This link is the rear one of two that carry a sprung saddle. Datum: lower pivot, x to the upper pivot at 48 mm, y to the rear.

Both ends turn on 8 mm pins in forks 20.2 mm wide, through pairs of 10 mm flanged bushes with 1 mm flanges. The upper fork's floor is 9.5 mm from its pivot. At the lower end a rubber pad, 8 mm in front of the pivot and parallel to the post, must stop the link at rest, where it leans back 20° from the post, and after 33° more. A spring keeps it pressed on the pad at rest.

That rubber spring straddles the link's front face. A clamp bolt with a 9 mm washer must pass through the link along a line that crosses y = 0 at x = 24.4, at 37° to the link, running down to the rear.

Load: up to 5.5 kN at the lower pivot, including the spring's push. Outdoor use; 30,000 a year.

Forged 7075-T6 suits a short, highly loaded link at this volume. It is faced to 18 mm, which with two 1 mm flanges leaves 0.2 mm of side play. Both 10 mm bush seats are reamed in one set-up, so that the 48 mm holds.

The bolt's path decides the middle. A window 10 mm wide and 22 mm long passes the 9 mm washer, and a round-bottomed ramp leads into it along the 37° line. The washer needs 4.5 mm beside that line. A window 20 mm long, ending at x = 37, would leave only 4.0 mm at its upper front edge and catch the washer by 0.5 mm. So the window runs up to x = 39, which gives 5.0 mm and leaves 4 mm of metal before the upper bush seat. Two webs of 4 mm remain, each about 12 mm deep. I estimate some 130 MPa beside the window, to be tested.

Two heels at the lower end carry flats 8 mm from the pivot. One meets the pad squarely at 33°. The other is cut for 4° of swing, so at rest the spring presses it into the rubber and the link cannot rattle. The upper eye has a radius of 7.5 mm, 2 mm clear of its fork's floor.

CAD program (FreeCAD, mm):

```python
"""Rear link."""

import FreeCAD as App
import Part
from FreeCAD import Vector
from math import acos, atan2, cos, degrees, hypot, radians, sin, tan


def step(point, length, angle, z=0):
    return Vector(point[0] + length * cos(radians(angle)), point[1] + length * sin(radians(angle)), z)


LINK, LINK_ANGLE = 48, 110
SWING = 33  # gives 27 mm of stroke
WIDE, NARROW = 36, 18  # over the ears, and over the inner members
SMALL_EYE = 7.5
DRAFT = 2
STOCK = 1  # on faces that are machined
BUSH_D = 10
STOP = 8
HEELS = [(-7.5, 0.5, 3), (3.5, -8.5, 3)]  # they meet the pad at the end of the stroke and on the return
CUSHION = 4  # degrees by which the spring's preload presses the upper heel into the pad
BED = [(13, -7, -5), (37, -12.5, -8)]  # the link's front face, which the spring straddles
REAR_LINK = [(LINK, 0, SMALL_EYE), (LINK - 1, 1.5, SMALL_EYE), (2, 1.5, SMALL_EYE), *HEELS, *BED]
LINK_EDGE = 1.5
WINDOW_W, WINDOW_FROM, WINDOW_TO = 10, 22, 34  # passes a 1/4 inch bit, and the front bolt with its washer
SEAT_TUBE = 73  # the window is in line with the front bolt when the saddle is level on a seat tube of this angle
HEAD_ANGLE = -12.5  # to the post
HEAD_REAR = (-0.5, -21)
FRONT_BALL = (15.5, 1.5)
KEY_LEAN = SEAT_TUBE - 90 - HEAD_ANGLE
X, Z = Vector(1, 0, 0), Vector(0, 0, 1)
KEY_LINE = (
    App.Placement(Vector(LINK, 0, 0), App.Rotation(Z, HEAD_ANGLE - LINK_ANGLE))
    * App.Placement(Vector(FRONT_BALL[0] - HEAD_REAR[0], FRONT_BALL[1] - HEAD_REAR[1], 0), App.Rotation(Z, KEY_LEAN))
    * App.Placement(Vector(0, 0, 0), App.Rotation(X, 90))
)  # z down the front bolt, x to the front
RAMP_FROM = (WINDOW_FROM - KEY_LINE.Base.x) / KEY_LINE.Rotation.multVec(Z).x  # along that line to the window's lower end


def belt(circles, z=0):
    """The outline of a belt that runs round the circles."""
    pairs = list(zip(circles, circles[1:] + circles[:1]))
    normals = [degrees(atan2(b[1] - a[1], b[0] - a[0]) - acos((a[2] - b[2]) / hypot(b[0] - a[0], b[1] - a[1])))
               for a, b in pairs]
    edges = []
    for (a, b), leave, after in zip(pairs, normals, normals[1:] + normals[:1]):
        wrap = (after - leave) % 360 - (360 if b[2] < 0 else 0)
        start = step(b, b[2], leave, z)
        edges.append(Part.LineSegment(step(a, a[2], leave, z), start).toShape())
        edges.append(
            Part.Arc(start, step(b, b[2], leave + wrap / 2, z), step(b, b[2], leave + wrap, z)).toShape()
        )
    return Part.Wire(edges)


def slab(circles, width, edge):
    """A forged plate, drafted both ways from XY, with round edges."""
    top = width / 2
    inset = top * tan(radians(DRAFT))
    half = Part.makeLoft([belt(circles), belt([(x, y, r - inset) for x, y, r in circles], top)], True, True)
    half = half.makeFillet(edge, [e for e in half.Edges if e.CenterOfMass.z > top - 0.01])
    return half.fuse(half.mirror(Vector(0, 0, 0), Z)).removeSplitter()


def slot(start, end, width, depth, placement):
    """A round-ended slot along x, between the centres of its ends, and depth along z."""
    r = width / 2
    a, b = Vector(start, -r, 0), Vector(end, -r, 0)
    c, d = Vector(end, r, 0), Vector(start, r, 0)
    outline = Part.Wire([
        Part.LineSegment(a, b).toShape(),
        Part.Arc(b, Vector(end + r, 0, 0), c).toShape(),
        Part.LineSegment(c, d).toShape(),
        Part.Arc(d, Vector(start - r, 0, 0), a).toShape(),
    ])
    solid = Part.Face(outline).extrude(Vector(0, 0, depth))
    solid.Placement = placement
    return solid


def key_way(width, start):
    """A round-bottomed trough down the line of the front bolt, open to the rear."""
    return slot(-2 * width, 0, width, 2 * LINK, KEY_LINE * App.Placement(Vector(0, 0, start), App.Rotation()))


def rear_link_forging():
    return slab(REAR_LINK, NARROW + 2 * STOCK, LINK_EDGE)


link = rear_link_forging().common(
    Part.makeBox(4 * LINK, LINK, NARROW, Vector(-2 * LINK, -LINK / 2, -NARROW / 2))
)

for swing in (CUSHION, SWING):  # flats of the heels
    link = link.cut(
        Part.makeBox(10, 30, WIDE, Vector(STOP, -15, -WIDE / 2))
        .rotated(Vector(0, 0, 0), Z, -LINK_ANGLE - swing)
    )

for x in (0, LINK):
    link = link.cut(Part.makeCylinder(BUSH_D / 2, 2 * WIDE, Vector(x, 0, -WIDE)))

# window, and the ramp that leads into it
link = link.cut(
    slot(WINDOW_FROM, WINDOW_TO, WINDOW_W, 2 * LINK, App.Placement(Vector(0, LINK, 0), App.Rotation(X, 90)))
)
link = link.cut(key_way(WINDOW_W, RAMP_FROM))

result = link.removeSplitter()
Part.show(result)
```
